Owners pull a pool cleaner out by its cord, up to 150 N, and none of that may reach the cord's seal. Under the motor housing the 7 mm cord winds round three posts, and this part closes that winding from below and clamps it. Two of the posts, about 7 in diameter, end level, 32 apart, and have pilot holes for 2.9 x 9.5 screws. The third stands midway, 7 to one side, and ends at the same level. A thin wall between the first two stops 5.5 short of that level, and the cord crosses it twice, 8 either side of the middle. The filter lies 7 below the posts' ends. It is always under water, must come off for a new cord, and is needed 30,000 times a year.

The posts take the pull; this piece only has to keep the cord on them and pinch it. A flat strip can do that if it is wide enough. Screwed down on the two posts, it leaves 5.5 mm over the wall for a 7 mm cord, so the cord is squeezed by 1.5 mm at both crossings.

It is 46 x 36 mm with 5 mm corners. A strip 14 mm wide would cover both screw posts fully and reach to the middle of the third. That isn't enough: the cord runs round the far side of the third post, 10.5 to 17.5 mm from the line of the screws, and such a strip ends at 7. A slack cord could drop off that post into the 7 mm above the filter, and then only the two pinches and the screw posts would be left to hold the pull. At 36 mm the plate reaches 18 mm to either side, so it lies under the whole winding and fits either way round. The holes are 3.2 mm, 32 apart.

At 2.5 mm thick, plus 2.4 for the screw heads, it uses 4.9 of the 7 mm above the filter and leaves 7 mm of screw in each post. Acetal is stiff and takes up little water, and the flat shape needs only a plain two-part mould. How far the cord creeps at 150 N is to be tested.

The model, in OpenSCAD:

```openscad
// Relief plate.

$fn = 96;

WALL = 2.5;
RELIEF_SPAN = 32;

plate_size = [RELIEF_SPAN + 14, 36];  // wide enough to keep the cord on the third post, either way round
corner_r = 5;
hole_d = 3.2;
eps = 0.01;

module rounded_rect(size, r) {
    offset(r = r)
        square([size[0] - 2 * r, size[1] - 2 * r], center = true);
}

difference() {
    translate([0, 0, -WALL])
        linear_extrude(height = WALL)
            rounded_rect(plate_size, corner_r);

    for (x = [-RELIEF_SPAN / 2, RELIEF_SPAN / 2])
        translate([x, 0, -WALL - eps])
            cylinder(d = hole_d, h = WALL + 2 * eps);
}
```
